Outer skin for a robot that works among people: it takes knocks and must let WiFi through. 50 a year; tooling money is short. Origin on the floor between the drive wheels, y rearward, z up.

- Base plate inside it: 628 × 478, ends R314, z = 28 to 32. Feet glued into the skin's corners screw to it.
- On top: a light ring, 602 × 452 outside, 12 wide, underside at z = 233.5, needing a flat seat. An 8 mm light strip lies inside the ring; its lead goes inward at the front. A deck's underside is at z = 245.
- Wheels 170 × 45 at x = ±212, axle at z = 85, rising 11.
- Front cover from the hem to z = 168, 324 wide at the hem, notched in to x = ±143 at z = 70, 314 wide just above the notches and narrowing toward 302 at the rounded top.
- Camera surround 74 × 36 at z = 204.
- Rear panel frame 177 × 91 at z = 145.

The robot turns within 720 mm.

An injection mould this size is out of reach for 50 a year, and metal would block the radio. So I vacuum-form ABS over one raised tool and rout the openings afterwards. The wall is 3 mm.

The wall leans 5°, which frees it from the tool and takes the hem to 639 × 489 mm. With its ends round about the middle, it still turns in 639 mm. At the top it curves through R6 into a ledge, which is skimmed flat for the light ring. An upstand of 9 mm behind the light strip stiffens the ledge and has a 6 mm notch for the strip's lead.

The wheel arches are R110 about z = 75. They leave 15 mm over the tyre, and 4 mm when it has risen fully. The openings are 0.8 mm larger all round than the front cover, and 0.6 mm larger than the camera surround and panel frame, to take up the scatter of forming.

CAD program (CadQuery, mm):

```python
"""Shell."""

import math
import cadquery as cq

BOND = 0.1  # glue line
DECK_TOP, DECK_T = 250, 5
HALF_WIDTH, END_R, CORNER_R = 225, 300, 90
DIFFUSER_H = 10
DECK_GAP = 1.5  # between the light ring and the deck; outlasts the scatter of their heights
DIFFUSER_Z = DECK_TOP - DECK_T - DECK_GAP - DIFFUSER_H
STRIP_W = 8
STRIP_NOTCH = 6
HEM, FLARE, WALL = 28, 5, 3
SHELL_TOP = DIFFUSER_Z - BOND  # the ledge is skimmed flat for the diffuser
STRIP_Z = DIFFUSER_Z + (DIFFUSER_H - STRIP_W) / 2
SHOULDER_R = 6  # where the wall turns into the ledge under the diffuser
UPSTAND_IN, UPSTAND_H = -17, 9  # the rim that stiffens the ledge, behind the light strip
ARCH_R, ARCH_Z, ARCH_LEAN = 110, 75, 23
FASCIA_TOP, FASCIA_HEM_X, FASCIA_TOP_X, FASCIA_R = 168, 162, 151, 38
FASCIA_GAP = 0.8
NOTCH = [(160, 58, 4), (143, 61, 9), (143, 79, 9), (157, 88, 6)]  # x, z, radius
BEZEL_Z = 204
BEZEL_PLUG = (74, 36)
OPENING_PLAY = 0.6
OPENING_R = 4
PANEL_Z = 145
PANEL_W = 170
PANEL_H = 84
PANEL_R = 6
FRAME = (PANEL_W + 1 + 2 * WALL, PANEL_H + 1 + 2 * WALL, PANEL_R + WALL)


def polar(radius, angle):
    return radius * math.cos(math.radians(angle)), radius * math.sin(math.radians(angle))


def outline(corners):
    """A wire in the XZ plane through corners (x, z) or (x, z, radius)."""
    points = [cq.Vector(c[0], 0, c[1]) for c in corners]
    face = cq.Face.makeFromWires(cq.Wire.makePolygon(points, close=True))
    for x, z, radius in (c for c in corners if len(c) == 3):
        point = cq.Vector(x, 0, z)
        corner = min(face.Vertices(), key=lambda v: (v.Center() - point).Length)
        face = face.fillet2D(radius, [corner])
    return face.outerWire()


def both_sides(half):
    """Corners on the +x side, followed by their mirror images."""
    return [*half, *[(-c[0], *c[1:]) for c in reversed(half)]]


def plan(out=0):
    """The deck's outline, offset by out: two straight sides, and ends that are arcs about the middle."""
    return (
        cq.Sketch()
        .circle(END_R + out)
        .rect(2 * (HALF_WIDTH + out), 3 * END_R, mode="i")
        .vertices()
        .fillet(CORNER_R + out)
    )


def flare(z):
    """How far the skin stands outside the deck's outline at height z."""
    return (DECK_TOP - z) * math.tan(math.radians(FLARE))


def fascia_outline(out):
    """The fascia from the front, with a round notch in each side; it runs on below the hem."""
    wire = outline(both_sides([(FASCIA_HEM_X + 1, HEM - 14), *NOTCH, (FASCIA_TOP_X, FASCIA_TOP, FASCIA_R)]))
    return cq.Workplane("XZ").newObject([wire]).toPending().offset2D(out)


def arch_outline():
    """The wheel arch from the side: an arc, and legs that spread toward the hem."""
    y, z = polar(ARCH_R, ARCH_LEAN)
    foot = y + (ARCH_Z + z) * math.tan(math.radians(ARCH_LEAN))
    return (
        cq.Workplane("YZ")
        .moveTo(y, ARCH_Z + z)
        .threePointArc((0, ARCH_Z + ARCH_R), (-y, ARCH_Z + z))
        .lineTo(-foot, 0)
        .lineTo(foot, 0)
        .close()
    )


def tub(inset=0, bottom=HEM):
    """The shell as formed, as a solid: the flared wall, its shoulder, the ledge and the upstand."""
    ledge = SHELL_TOP - inset
    upstand = (
        cq.Workplane("XY", origin=(0, 0, ledge))
        .placeSketch(plan(UPSTAND_IN - inset + flare(ledge) - flare(SHELL_TOP)))
        .extrude(3 * UPSTAND_H, taper=FLARE)
    )
    body = (
        cq.Workplane("XY", origin=(0, 0, bottom))
        .placeSketch(plan(flare(bottom) - inset))
        .extrude(ledge - bottom, taper=FLARE)
        .faces(">Z")
        .edges()
        .fillet(SHOULDER_R - inset)
        .union(upstand)
    )
    ledge_face = body.faces("|Z").faces(">Z[-2]").val()
    return body.newObject(ledge_face.innerWires()[0].Edges()).fillet(SHOULDER_R - WALL + inset)


def opening(z, width, height, radius, depth):
    """What is routed out of an end wall for a piece of that size; a positive depth runs toward -y."""
    return (
        cq.Workplane("XZ")
        .center(0, z)
        .rect(width + 2 * OPENING_PLAY, height + 2 * OPENING_PLAY)
        .extrude(depth)
        .edges("|Y")
        .fillet(radius)
    )


above = cq.Workplane("XY", origin=(0, 0, SHELL_TOP + UPSTAND_H)).box(
    3 * END_R, 3 * END_R, END_R, centered=(True, True, False)
)

# the strip's lead is laid into this notch
strip_notch = (
    cq.Workplane("XZ", origin=(0, -(END_R + UPSTAND_IN), 0))
    .center(0, DECK_TOP)
    .slot2D(2 * (DECK_TOP - STRIP_Z - STRIP_W / 2) + STRIP_NOTCH, STRIP_NOTCH, 90)
    .extrude(2 * WALL, both=True)
)

shell = (
    tub()
    .cut(tub(WALL))
    .cut(above)
    .cut(arch_outline().extrude(END_R, both=True))
    .cut(strip_notch)
    .cut(fascia_outline(FASCIA_GAP).extrude(2 * END_R))
    .cut(opening(BEZEL_Z, *BEZEL_PLUG, OPENING_R, 2 * END_R))
    .cut(opening(PANEL_Z, *FRAME, -2 * END_R))
)

result = shell
```
